In a wind-up bath toy, one part joins the winding shaft to the mainspring and, through a click, to the main gear. While the child winds, it slips in the gear; when the spring unwinds, it drives it. Datum: the gear's underside, z up, millimetres.

- Shaft 2.5 across, with a collar 3.8 across from z 1.2 to 2.0, and under it a knurl with crests 0.05 proud.
- Gear: 12 inner ratchet teeth, tip radius 5.6, root radius 6.1, z 0 to 2.0.
- Plate below, z −1.35 to −0.15, with a 7.0 hole.
- Spring: strip 4 wide, z −5.55 to −1.55, innermost coil at radius 3.4, with an inward hook bent at 0.7. The part enters the coil from above at any angle, and turning backward mustn't bend the hook.
- Thrust face 4.2 across at z −5.15.
- 18 N·mm from the spring; 50 N·mm by hand, backward; 70 N downward from the collar. 300,000 a year.

Sliding and springing in water suit acetal, and moulding lets click and arbor be one piece, pressed on the shaft up to its collar.

Two curved arms, 1.2 mm thick, reach 118° round the hub. Their tips lie at radius 6.0, unbent between the teeth, so they don't creep while the toy is stored. To pass a tooth they bend 0.4 mm. Over 10 mm of arm that strains them by about 1.5 x 1.2 x 0.4 / 10² = 0.7%. Driven the other way, they push against the teeth's steep faces: 50 N·mm is 4 N on each.

The arbor is 6.6 mm across, with a conical nose that opens the spring's eye. A snail-shaped cut gives a step about 1.1 mm deep for the hook to pull on. Turned backward, the snail's ramp lifts the hook out.

The collar sits on the hub, between the arms' spokes, and passes the 70 N down to the foot, which runs 0.15 mm above its thrust face.

The part in CadQuery (millimetres):

```python
"""Pawl. Two springy arms on the spring's arbor. They lie unbent between the teeth, so that they don't creep.
The arbor's nose opens the spring's eye at any angle, and the hook drops behind the snail's step in the first turn."""

from math import acos, atan2, cos, degrees, hypot, radians, sin, tan
import cadquery as cq

CORE_DRAFT = 0.6
PLAY, END_PLAY, GATE_ROOM = 0.2, 0.15, 0.3  # running fit, room at each thrust face, and more over a gate
PRESS = 0.02  # on the plain size, 1% of strain; the knurls' crests stand 0.05 proud and carry the torque
LEAD_IN, LEAD_IN_ANGLE = 0.35, 30  # at the mouth of a bore
CASE_Z = -13
FLOOR_T = 1.2
PLATE_T = 1.2
CHAMBER_H = 4.4
THRUST_D = 3.8
FOOTSTEP_H = 0.6
STRIP_T = 0.15
HOOK_R = 0.7
INNER_COIL_R = 3.4  # the mainspring's
ARBOR_R, SNAIL_X, SNAIL_TURN, NOSE_H = 3.3, 2.15, 190, 1.2
PAWL_H, PAWL_HUB_R, PAWL_R, PAWL_T, PAWL_TIP_R = 1.7, 3, 5.5, 1.2, 6
PAWL_ROOT_TURN, PAWL_TIP_TURN, PAWL_BARB_TURN, PAWL_SPOKE_W = 168, 50, 22, 1.4
SHAFT_D = 2.5
SHAFT_COLLAR_D = 3.8
SHAFT_COLLAR_H = 0.8


def polar(r, angle, about=(0, 0)):
    return about[0] + r * cos(radians(angle)), about[1] + r * sin(radians(angle))


CHAMBER_Z = CASE_Z + FLOOR_T
DECK_Z = CHAMBER_Z + CHAMBER_H
GEAR_Z = DECK_Z + PLATE_T + END_PLAY
ARBOR_FOOT = CHAMBER_Z + FOOTSTEP_H + END_PLAY - GEAR_Z
COLLAR_TOP = PAWL_H + GATE_ROOM
PAWL_SEAT = COLLAR_TOP - SHAFT_COLLAR_H
LEAD_IN_W = LEAD_IN * tan(radians(LEAD_IN_ANGLE))


def turned(profile):
    """A round piece from its outline of (radius, z)."""
    return cq.Workplane("XZ").polyline(profile).close().revolve(360, (0, 0, 0), (0, 1, 0))


def snail():
    """What is cut from the arbor: a step for the inner hook to pull on, and behind it a ramp that lifts the hook when the knob is turned backward."""
    bend, face = (INNER_COIL_R - HOOK_R, 0), HOOK_R - STRIP_T / 2
    foot = (SNAIL_X, face)
    foot_turn = degrees(atan2(foot[1], foot[0]))
    return (
        cq.Workplane("XY", origin=(0, 0, ARBOR_FOOT))
        .moveTo(bend[0] + face, 0)
        .threePointArc(polar(face, 45, bend), (bend[0], face))
        .lineTo(*foot)
        .threePointArc(polar((hypot(*foot) + ARBOR_R) / 2, (foot_turn + SNAIL_TURN) / 2), polar(ARBOR_R, SNAIL_TURN))
        .lineTo(*polar(2 * ARBOR_R, SNAIL_TURN))
        .lineTo(*polar(2 * ARBOR_R, SNAIL_TURN * 2 / 3))
        .lineTo(*polar(2 * ARBOR_R, SNAIL_TURN / 3))
        .lineTo(2 * ARBOR_R, 0)
        .close()
        .extrude(DECK_Z - GEAR_Z - ARBOR_FOOT)
    )


barb = PAWL_TIP_TURN + PAWL_BARB_TURN
inner_r = PAWL_R - PAWL_T
arm = (
    cq.Workplane("XY")
    .moveTo(*polar(PAWL_R, barb))
    .threePointArc(polar(PAWL_R, (barb + PAWL_ROOT_TURN) / 2), polar(PAWL_R, PAWL_ROOT_TURN))
    .lineTo(*polar(inner_r, PAWL_ROOT_TURN))
    .threePointArc(polar(inner_r, (PAWL_ROOT_TURN + PAWL_TIP_TURN) / 2), polar(inner_r, PAWL_TIP_TURN))
    .lineTo(*polar(PAWL_TIP_R, PAWL_TIP_TURN))
    .close()
    .extrude(PAWL_H)
)

# The spoke is drawn taut round a circle at the hub and a smaller one at the arm's root.
reach, end_r = PAWL_R - PAWL_SPOKE_W / 2 - 0.03, PAWL_SPOKE_W / 2 + 0.05
end = polar(reach, PAWL_ROOT_TURN)
spread = degrees(acos((PAWL_SPOKE_W - end_r) / reach))
spoke = (
    cq.Workplane("XY")
    .moveTo(*polar(PAWL_SPOKE_W, PAWL_ROOT_TURN - spread))
    .lineTo(*polar(end_r, PAWL_ROOT_TURN - spread, end))
    .threePointArc(polar(end_r, PAWL_ROOT_TURN, end), polar(end_r, PAWL_ROOT_TURN + spread, end))
    .lineTo(*polar(PAWL_SPOKE_W, PAWL_ROOT_TURN + spread))
    .threePointArc(polar(PAWL_SPOKE_W, PAWL_ROOT_TURN + 180), polar(PAWL_SPOKE_W, PAWL_ROOT_TURN - spread))
    .close()
    .extrude(PAWL_H)
)
arm = arm.union(spoke)

nose_z = ARBOR_FOOT + NOSE_H
arbor = turned([
    (0, ARBOR_FOOT),
    (THRUST_D / 2, ARBOR_FOOT),
    (ARBOR_R + nose_z * tan(radians(CORE_DRAFT)), nose_z),
    (ARBOR_R, 0),
    (0, 0),
])
bore_r, collar_r = (SHAFT_D - PRESS) / 2, (SHAFT_COLLAR_D + PLAY) / 2
shaft_room = turned([
    (0, ARBOR_FOOT),
    (bore_r, ARBOR_FOOT),
    (bore_r, PAWL_SEAT - LEAD_IN),
    (bore_r + LEAD_IN_W, PAWL_SEAT),
    (collar_r, PAWL_SEAT),
    (collar_r, PAWL_H),
    (0, PAWL_H),
])

result = (
    arbor.cut(snail())
    .union(cq.Workplane("XY").circle(PAWL_HUB_R).extrude(PAWL_SEAT))
    .union(arm)
    .union(arm.rotate((0, 0, 0), (0, 0, 1), 180))
    .cut(shaft_room)
)
```
